An upright plate carries one bearing of a cart's drive wheel, with 13.7 kN of vertical load. All places are from the axle's centre, z up. The bearing box seats between two flat bars, 15 thick and 70 degrees apart, that form an inverted V; their inner faces are 103 from the axle, and this plate holds them. An M16 x 45 bolt with a 10 mm head and a washer 45 x 6 passes down through each bar, 15 down the bar from its point nearest the axle, and must come out with the frame finished. Upright end plates, 12 thick, stand with their inner faces at x ±200 and have slots 12.4 x 50.4 centred at z 75 and 315. At the wheel's outer bearing the frame's underside is at z 395. At the inner one the plate lies flat against the side of a beam, from z 273 up, and the slots are open toward that beam. Stay above z -25. The shop needs 240 a year.

Each bar presses on its seat with 13.7/(2 sin 35°) = 12 kN, which this plate passes up to the frame. I laser cut it from 12 mm S355, 400 wide, from z -15 to 395. The V is cut to the backs of the bars, so the plate's own edges set their angle before welding.

Four tabs, 12 x 50, enter the end plates' slots. They fix the plate's height and squareness without a jig; at the inner bearing, where the slots are open on one side, a clamp holds the tabs home until they are tacked.

Each bolt needs a window. Washer, head and the full withdrawal take 6 + 10 + 45 = 61 mm, so the window reaches 62 above the bar. It is 66 long, which leaves about 10 mm beside the washer. Its upper corners have radius 6. Between window and plate edge a strip 25 mm wide remains; half of one bar's force on its 300 mm² is 20 MPa.

The model, in CadQuery:

```python
"""Wheel web, drawn lying flat: the origin is the axle's centre, y is the brief's z, and the legs are the V's two bars."""

from math import cos, radians, sin, tan
import cadquery as cq

SIDES = (-1, 1)  # near and far, or left and right
deck_t = 10
deck_z = 650
channel_h = 120
under_z = deck_z - deck_t
band_z = under_z - channel_h
plate_t = 12
wheel_d = 250
axle_z = wheel_d / 2
vee, seat_reach = 35, 103  # half the angle between the legs; from the axle to each leg
leg_t = 15
apex = seat_reach / sin(radians(vee))
leg_foot = seat_reach / tan(radians(vee))
bolt_off = 15  # down the leg from the point nearest the axle
window_l, window_h = 66, 62
web_w = 400
web_tab = 50
web_tab_zs = (200, 440)
skirt_z = 110


def on_leg(along, off, side=1):
    """A point about the axle: along the leg from the inner apex, off its seat face."""
    a = radians(vee)
    return (side * (along * sin(a) + off * cos(a)), apex - along * cos(a) + off * sin(a))


low, bolt = skirt_z - axle_z, leg_foot + bolt_off
a, b, top = bolt - window_l / 2, bolt + window_l / 2, leg_t + window_h
foot = (apex + leg_t * sin(radians(vee)) - low) / cos(radians(vee))
half = [on_leg(a, leg_t), on_leg(a, top), on_leg(b, top), on_leg(b, leg_t), on_leg(foot, leg_t), (web_w / 2, low), (web_w / 2, band_z - axle_z)]
window_corners = [cq.Vector(*on_leg(along, top, s)) for s in SIDES for along in (a, b)]

tabs = (
    cq.Workplane("XY")
    .pushPoints([(s * (web_w + plate_t) / 2, z - axle_z) for s in SIDES for z in web_tab_zs])
    .box(plate_t, web_tab, plate_t)
)
web = (
    cq.Workplane("XY")
    .workplane(offset=-plate_t / 2)
    .polyline([(0, apex + leg_t / sin(radians(vee))), *half, *[(-x, y) for x, y in half[::-1]]])
    .close()
    .extrude(plate_t)
    .edges("|Z")
    .filter(lambda e: any((e.Center() - p).Length < 0.01 for p in window_corners))
    .fillet(6)
    .union(tabs)
)

result = web
```
